Laboratory staff load sample tubes into a robot in strips of eight. Each strip slides in from the front by hand, past a fixed barcode reader. Six per machine, 900 a year.

- Tubes: 15 x 100, round-bottomed, labels facing left. Their feet stand 26 above the deck, 23 apart, in one row.
- Strips stand side by side at 25 pitch.
- Datum: middle of the row x = y = 0 (y to the rear), deck z = 0. Three steel pins, 4 mm thick and 5 high, stand at x = 0, y = -68, 5 and 85. They must guide the strip and stop it in place.
- It must not go in back to front.
- The reader looks from the left at z = 47 to 67 and must see every label on the way in.
- Spilt reagents and frequent wiping. Tubes must stand upright for pipetting from above.

A strip that slides on steel pins and gets wet with reagents suits acetal. At 900 a year I mill it from plate, 24 x 200 x 97. The width leaves 1 mm between strips.

Eight 16 mm holes go down to 26 above the deck, with a 1 mm lead-in. The left side is milled open from z = 32 to 82, to 1 mm short of the holes' middle, so the reader sees each label with room above and below its view. The opening would let a tube lean out, but each hole stays closed for 15 above it and 6 below, which keeps the tubes upright.

A groove 4.4 wide and 6 deep runs along the underside over the pins. It is open at the rear and closed at y = -70, where the front pin stops the strip. Turned round, the closed end meets the first pin and the strip can't enter. The front face has a shallow upright recess and three cross grooves.

The model, in FreeCAD:

```python
"""Tube carrier. It slides in over three pins, one way only, and shows each tube's label to the reader on the way. The six go in from right to left, so that none stands between the reader and the next."""

import FreeCAD as App
import Part
from FreeCAD import Vector

BOTH = (-1, 1)


def row(count, pitch, middle=0):
    return [middle + (k - (count - 1) / 2) * pitch for k in range(count)]


def about(middle, *offsets):
    return [middle + side * offset for offset in offsets for side in BOTH]


CARRIER = (24, 200, 97)
TUBE_PITCH = 23
TUBE_FLOOR = 26
CARRIER_KEYS, CARRIER_WINDOW, CARRIER_RIBS = (-68, 5, 85), (32, 82), (18, 43, 77)
CARRIER_WINDOW_X, CARRIER_WINDOW_Y, CARRIER_WINDOW_R = -1, about(0, CARRIER[1] / 2 - 9), 6.5
TUBE_Y = row(8, TUBE_PITCH)


def slab(axis, start, end, a0, a1, b0, b1, r):
    """An oblong with round corners, extruded along an axis. Its sides are in (y, z) for "x", (x, z) for "y" and (x, y) for "z"."""
    way, spans = {
        "x": (Vector(1, 0, 0), (start, end, a0, a1, b0, b1)),
        "y": (Vector(0, 1, 0), (a0, a1, start, end, b0, b1)),
        "z": (Vector(0, 0, 1), (a0, a1, b0, b1, start, end)),
    }[axis]
    solid = block(*spans)
    corners = [e for e in solid.Edges if abs(e.tangentAt(e.FirstParameter).dot(way)) > 0.99]
    return solid.makeFillet(r, corners)


def block(x0, x1, y0, y1, z0, z1):
    return Part.makeBox(x1 - x0, y1 - y0, z1 - z0, Vector(x0, y0, z0))


def seats(points, d, depth, lead_in):
    """Round holes, each with a lead-in at its mouth; here they take the tubes."""
    tools = []
    for x, y, z in points:
        tools.append(Part.makeCylinder(d / 2, depth, Vector(x, y, z - depth)))
        tools.append(Part.makeCone(d / 2, d / 2 + lead_in, lead_in, Vector(x, y, z - lead_in)))
    return tools


(wide, long, high), (low, top) = CARRIER, CARRIER_WINDOW
carrier = block(*about(0, wide / 2), *about(0, long / 2), 0, high)
for seat in seats([(0, y, high) for y in TUBE_Y], 16, high - TUBE_FLOOR, 1):
    carrier = carrier.cut(seat)
carrier = carrier.cut(slab("x", -wide / 2, CARRIER_WINDOW_X, *CARRIER_WINDOW_Y, low, top, CARRIER_WINDOW_R))
carrier = carrier.cut(slab("z", 0, 6, *about(0, 2.2), CARRIER_KEYS[0] - 2, long, 2))
carrier = carrier.cut(slab("y", -long / 2, -long / 2 + 3, -4, 4, 10, high - 8, 3))
for z in CARRIER_RIBS:
    carrier = carrier.cut(block(*about(0, wide / 2), -long / 2, -long / 2 + 1, *about(z, 1.75)))

result = carrier.removeSplitter()
Part.show(result)
```
